The left foot of a small walking robot rolls 25° each way about a fore-and-aft servo shaft. This part holds the free end of that joint, behind the servo.

Origin on the roll axis: x outward, y to the rear, z up.

- Servo: rear face at y = 16.8, inner end at x = -9.75. Its lead leaves that end at y = 12.8 with a 7.8 × 3.1 mm plug already fitted.
- Flange screws at x = -13.5 end at y = -3.9.
- Idler: an M3 clinch nut with a 4.2 mm shank on the axis, seated on a face at y = 17.1.
- The ankle fork's cheek swings between y = 21.7 and 23.2 and reaches 9 mm below the axis at full roll.
- Foot plate: top at z = -11.5, with M2.5 studs at x = -5 and 15, y = 27.
- Load: 30 N vertically at the idler when the heel lands.

Used indoors. Two a year.

The idler needs a wall close behind the servo, but the fork's cheek swings just behind that wall. So the foot flange runs back under the cheek, 1 mm clear of it at full roll, to the studs.

Laser-cut 1.5 mm 5052-H32 with two bends does this at two a year. Taken at the wall, the 30 N acts 9 mm ahead of the studs, and a flange 28.7 mm wide, less its two 2.7 mm holes, sees about 31 MPa.

The second bend turns a side wall forward along the servo's inner end, to stiffen the main wall. It stops at y = -2, because further forward it would meet the flange screws. Its lower edge stays 0.8 mm above the plate, so only the flange decides how the bracket sits. The flange stops short of the corner, which keeps the two bends apart.

A window 5 mm high cuts through that corner. The plug and lead are drawn through it before the servo is lowered into the foot, and the lead then runs out through it.

The model, in build123d:

```python
"""Left foot bracket. The idler wall behind the ankle roll servo, with a foot flange and a side wall that stiffens it."""

from build123d import *

ANKLE_HEIGHT = 13.0  # ankle roll to the sole
THIN = 1.5  # forks and feet
CORNER = 1.0  # on cut corners that a hand meets
CLEAR_HOLE = 2.7
SERVO_GAP = 0.3  # between the case's bottom and the plate behind it
HORN_Z = 37.0
BEARING_WIDTH = 4.0
BEARING_FLANGE_T = 0.9
PIVOT_D, PIVOT_LENGTH = 4.2, 3.0  # self-clinching M3 standoff in the plate, which bears on the inner ring alone
IDLER_STACK = PIVOT_LENGTH + BEARING_WIDTH - BEARING_FLANGE_T  # the plate's inner face to the cheek's outer face
IDLER_Z = -SERVO_GAP - IDLER_STACK
SHANK_MID = (IDLER_Z + HORN_Z) / 2
FOOT_MID = SHANK_MID + 1.5
FOOT_OUT = 5.0
FOOT_FLOOR = THIN - ANKLE_HEIGHT  # top of the plate
WALL_Y = FOOT_MID + SERVO_GAP + THIN  # back of the idler wall
WALL_IN, WALL_OUT, WALL_TOP = -12.7, 20.0, 9.5
WALL_FRONT, WALL_SKIRT = -2.0, 0.8  # the side wall ends behind the nuts, just clear of the plate
WALL_HEEL, WALL_SCREW_Y, WALL_SCREWS = 31.0, 27.0, (FOOT_OUT - 10.0, FOOT_OUT + 10.0)
WINDOW_Y, WINDOW_END, WINDOW_HEIGHT = 8.5, -8.0, 5.0  # lets the lead and its plug through the corner


def patch(x0, x1, y0, y1, radius=0.0):
    """A rectangle by its edges."""
    with BuildSketch(mode=Mode.PRIVATE) as sketch:
        with Locations(((x0 + x1) / 2, (y0 + y1) / 2)):
            Rectangle(abs(x1 - x0), abs(y1 - y0))
        if radius:
            fillet(sketch.vertices(), radius)
    return sketch.sketch


def bent(path, thickness):
    """The section of a sheet whose middle runs along path, with square-cut ends and an inside radius of one thickness."""
    points = [Vector(*p) for p in path]
    ways = [(b - a).normalized() for a, b in zip(points, points[1:])]
    lefts = [Vector(-w.Y, w.X) * (thickness / 2) for w in ways]
    mitres = [lefts[0], *((a + b) / (1 + v.dot(w)) for a, b, v, w in zip(lefts, lefts[1:], ways, ways[1:])), lefts[-1]]
    with BuildSketch(mode=Mode.PRIVATE) as section:
        with BuildLine():
            Polyline(*(p - m for p, m in zip(points, mitres)), *[p + m for p, m in zip(points, mitres)][::-1], close=True)
        make_face()
        for point, mitre, before, after in zip(points[1:], mitres[1:], ways, ways[1:]):
            inward = mitre if before.cross(after).Z > 0 else -mitre
            fillet(section.vertices().sort_by_distance(point - inward)[0], 2 * thickness)
            fillet(section.vertices().sort_by_distance(point + inward)[0], thickness)
    return section.sketch


def holes(plane, places, diameter, depth):
    """Holes in the part that is being built, from a plane along its normal."""
    with BuildSketch(plane, mode=Mode.PRIVATE) as circles:
        with Locations(*places):
            Circle(diameter / 2)
    extrude(circles.sketch, amount=depth, dir=plane.z_dir, mode=Mode.SUBTRACT)


def round_corners(*points):
    """Rounds the cut corners through these points on the part that is being built."""
    fillet([edges().sort_by_distance(point)[0] for point in points], CORNER)


def across(y):
    """The plane at y with the piece's x and z; its normal points to -y."""
    return Plane.XZ.offset(-y)


WALL_KNEE = FOOT_FLOOR + 2 * THIN + 1.0  # underside of the corner, above the bend of the foot flange

half, corner = THIN / 2, WALL_IN + 2 * THIN
with BuildPart() as part:
    plan = [(WALL_OUT, WALL_Y - half), (WALL_IN + half, WALL_Y - half), (WALL_IN + half, WALL_FRONT)]
    extrude(Plane.XY.offset(WALL_KNEE) * bent(plan, THIN), amount=WALL_TOP - WALL_KNEE, dir=(0, 0, 1))
    flange = [(WALL_Y - half, WALL_KNEE), (WALL_Y - half, FOOT_FLOOR + half), (WALL_HEEL, FOOT_FLOOR + half)]
    extrude(Plane.YZ.offset(WALL_OUT) * bent(flange, THIN), amount=WALL_OUT - corner - CORNER, dir=(-1, 0, 0))
    skirt = patch(WALL_FRONT, WALL_Y - 2 * THIN - CORNER, FOOT_FLOOR + WALL_SKIRT, WALL_KNEE)
    extrude(Plane.YZ.offset(WALL_IN) * skirt, amount=THIN)
    round_corners((*plan[0], WALL_TOP), (*plan[-1], WALL_TOP), (WALL_OUT, *flange[-1]), (corner + CORNER, *flange[-1]))
    extrude(patch(WALL_IN, WINDOW_END, WINDOW_Y, WALL_Y), amount=WINDOW_HEIGHT / 2, both=True, mode=Mode.SUBTRACT)
    holes(across(WALL_Y), [(0, 0)], PIVOT_D, THIN)
    holes(Plane.XY.offset(FOOT_FLOOR), [(x, WALL_SCREW_Y) for x in WALL_SCREWS], CLEAR_HOLE, THIN)

result = part.part
```
